- Main platform of a small indoor robot car; 10,000 a year.
- Datum: underside, above the axle's middle; x left, y aft.
- M3 posts: (±18.5, 16 and 53), (±36.5, 75.5 and 126.5), (±15, 99 and 122), (±41, -51), (±23.2, -59).
- Battery holder 63 x 58, centred at y = -27; M3 screws at (±7.65, -27).
- Gearmotors bear on the underside. T brackets, 10 wide and 2.5 thick with 15 mm heads, hang at x = ±23.75 and ±44.85, y = 21.5. An M3 nut inboard of each inner bracket rises 0.7 into the deck.
- Tyres: 65 across, inner faces at x = ±49, axle 11.25 below.
- Cable plugs 7.6 x 2.5 pass between y = 56 and 72, and beside the holder.
- Payload 3 N, anywhere between the axle and the caster's contact at y = 121.5.
- Buyers want spare 3 mm holes; layouts may change yearly.
- Outline within 240 x 170.

Layouts that change yearly speak against a mould, so the deck is laser-cut from 2.5 mm acrylic. The body is 100 wide and narrows to 94 at the wheels, 2 mm clear of each tyre. Ahead of them it spreads into wings with room for spare holes and slots.

The inner brackets hang in slots of 2.9 x 10.4. A closed slot for the outer ones would leave only 0.7 mm of acrylic at the edge, so it becomes an open notch. A nick beside each inner slot takes the corner of the upper nut and keeps it from turning.

Four slots at y = 62 and a 10 mm hole on each side of the holder pass the plugs. The slots leave 50 mm of width. With the payload there, the moment is 3 x 62 / 121.5 x 59.5 = 91 N mm, and 91 / 52 gives 1.8 MPa, low even for a brittle sheet. Post holes are 3.2, and the holder's 3.6.

The part in CadQuery (millimetres):

```python
"""Deck."""

import math

import cadquery as cq

LENGTH = 215
SIDES = (1, -1)  # left, right
M3_HOLE = 3.2
CASE_W = 18.6
CASE_X = 34.3
FIXING_X = 21.5
SHEET = 2.5
NOSE_Y = -81
STERN_Y, STERN_CORNER_Y, DECK_HALF = NOSE_Y + LENGTH, 130, 50
BOW_Y, BOW_KNEE, WING_TIP = -70.5, (36, -67), (73.5, -38.5)
WHEEL_BAY_X, WHEEL_BAY_Y = 47, 33
BOW_PITCH, BOW_ROWS, SPARE_D = 5.8, (-65, -59), 3
SPARE_HOLES = [*((k * BOW_PITCH, BOW_ROWS[0]) for k in (1, 3)), *((k * BOW_PITCH, BOW_ROWS[1]) for k in (1, 3, 5, 6, 7)), (58.5, -52.5),
               *((x, -42.5) for x in (46, 51, 56)), *((41, y) for y in (-41, -35.5, -30)), (35, -1), *((44.5, y) for y in (*range(75, 112, 9), 126))]
SPARE_SLOTS = [((47, -53.5), (66, -43)), ((29, -54), (35.5, -54)), ((36, 94), (36, 115))]
WIRE_HOLE, WIRE_HOLE_D = (38, -17), 10
WIRE_SLOT_Y, WIRE_SLOTS = 62, ((16, 10, 6, 90), (31.5, 19, 7, 0))  # x, length, width, angle; each passes a plug, and half the deck's width stays
BRACKET_W = 10
SLOT_PLAY = 0.4
BRACKET_XS = [CASE_X + way * (CASE_W + SHEET) / 2 for way in (1, -1)]
TRAIL = 11
ROLLER_R = 12.5
CASTER_Y = STERN_Y - TRAIL - ROLLER_R
CASTER_HOLES = (30, 23)
TRAY_Y = -27
BAY_PITCH = 15.3
BAYS = [(k - 1.5) * BAY_PITCH for k in range(4)]
TRAY_SCREW_HOLE = 3.6
DRIVER_Y = 34.5
DRIVER_HOLES = (37, 37)
CONTROLLER_Y = 101
CONTROLLER_HOLES = (73, 51)
LINE_POST, OBSTACLE_POST = (4 * BOW_PITCH, BOW_ROWS[1]), (41, -51)


def corners(size, y=0):
    return [(a * size[0] / 2, y + b * size[1] / 2) for b in (-1, 1) for a in (-1, 1)]


UPPER_POSTS = [*corners(DRIVER_HOLES, DRIVER_Y), *corners(CONTROLLER_HOLES, CONTROLLER_Y), *((s * OBSTACLE_POST[0], OBSTACLE_POST[1]) for s in SIDES)]
CASTER_POSTS = corners(CASTER_HOLES, CASTER_Y)
LINE_POSTS = [(s * LINE_POST[0], LINE_POST[1]) for s in SIDES]
TRAY_SCREWS = [(x, TRAY_Y) for x in BAYS[1:3]]

bow = cq.Edge.makeThreePointArc(cq.Vector(-BOW_KNEE[0], BOW_KNEE[1]), cq.Vector(0, BOW_Y), cq.Vector(*BOW_KNEE))
wing = cq.Edge.makeTangentArc(cq.Vector(*BOW_KNEE), bow.tangentAt(1), cq.Vector(*WING_TIP))
wing_mid = wing.positionAt(0.5)
ramp = WHEEL_BAY_Y - (DECK_HALF - WHEEL_BAY_X)
side = [WING_TIP, (DECK_HALF, WING_TIP[1]), (DECK_HALF, -WHEEL_BAY_Y), (WHEEL_BAY_X, -ramp), (WHEEL_BAY_X, ramp),
        (DECK_HALF, WHEEL_BAY_Y), (DECK_HALF, STERN_CORNER_Y)]

deck = (
    cq.Workplane("XY")
    .moveTo(-BOW_KNEE[0], BOW_KNEE[1])
    .threePointArc((0, BOW_Y), BOW_KNEE)
    .threePointArc((wing_mid.x, wing_mid.y), WING_TIP)
    .polyline(side[1:], includeCurrent=True)
    .threePointArc((0, STERN_Y), (-DECK_HALF, STERN_CORNER_Y))
    .polyline([(-x, y) for x, y in side[-2::-1]], includeCurrent=True)
    .threePointArc((-wing_mid.x, wing_mid.y), (-BOW_KNEE[0], BOW_KNEE[1]))
    .close()
    .extrude(SHEET)
    .edges("|Z")
    .filter(lambda e: abs(e.Center().x) > DECK_HALF - 1 and abs(e.Center().y) > WHEEL_BAY_Y + 1 and e.Center().y > BOW_KNEE[1] + 1)
    .fillet(1)
)

deck = (
    deck.pushPoints([*UPPER_POSTS, *CASTER_POSTS, *LINE_POSTS]).circle(M3_HOLE / 2).cutBlind(SHEET)
    .pushPoints(TRAY_SCREWS).circle(TRAY_SCREW_HOLE / 2).cutBlind(SHEET)
    .pushPoints([*((0, y) for y in BOW_ROWS), *((s * x, y) for s in SIDES for x, y in SPARE_HOLES)]).circle(SPARE_D / 2).cutBlind(SHEET)
    .pushPoints([(s * WIRE_HOLE[0], WIRE_HOLE[1]) for s in SIDES]).circle(WIRE_HOLE_D / 2).cutBlind(SHEET)
)
for x, length, width, angle in WIRE_SLOTS:
    deck = deck.pushPoints([(s * x, WIRE_SLOT_Y) for s in SIDES]).slot2D(length, width, angle).cutBlind(SHEET)
for s in SIDES:
    for (x0, y0), (x1, y1) in SPARE_SLOTS:
        length = math.hypot(x1 - x0, y1 - y0) + SPARE_D
        angle = s * math.degrees(math.atan2(y1 - y0, x1 - x0))
        deck = deck.pushPoints([(s * (x0 + x1) / 2, (y0 + y1) / 2)]).slot2D(length, SPARE_D, angle).cutBlind(SHEET)

# A notch for the outer bracket, and a slot for the inner one with a nick that keeps its upper nut from turning
for x, length, width in (
    (BRACKET_XS[0] + SHEET / 2, 2 * SHEET + SLOT_PLAY, BRACKET_W + SLOT_PLAY),
    (BRACKET_XS[1], SHEET + SLOT_PLAY, BRACKET_W + SLOT_PLAY),
    (BRACKET_XS[1] - SHEET, SHEET + 0.6, 2.8),
):
    deck = deck.pushPoints([(s * x, FIXING_X) for s in SIDES]).rect(length, width).cutBlind(SHEET)

result = deck
```
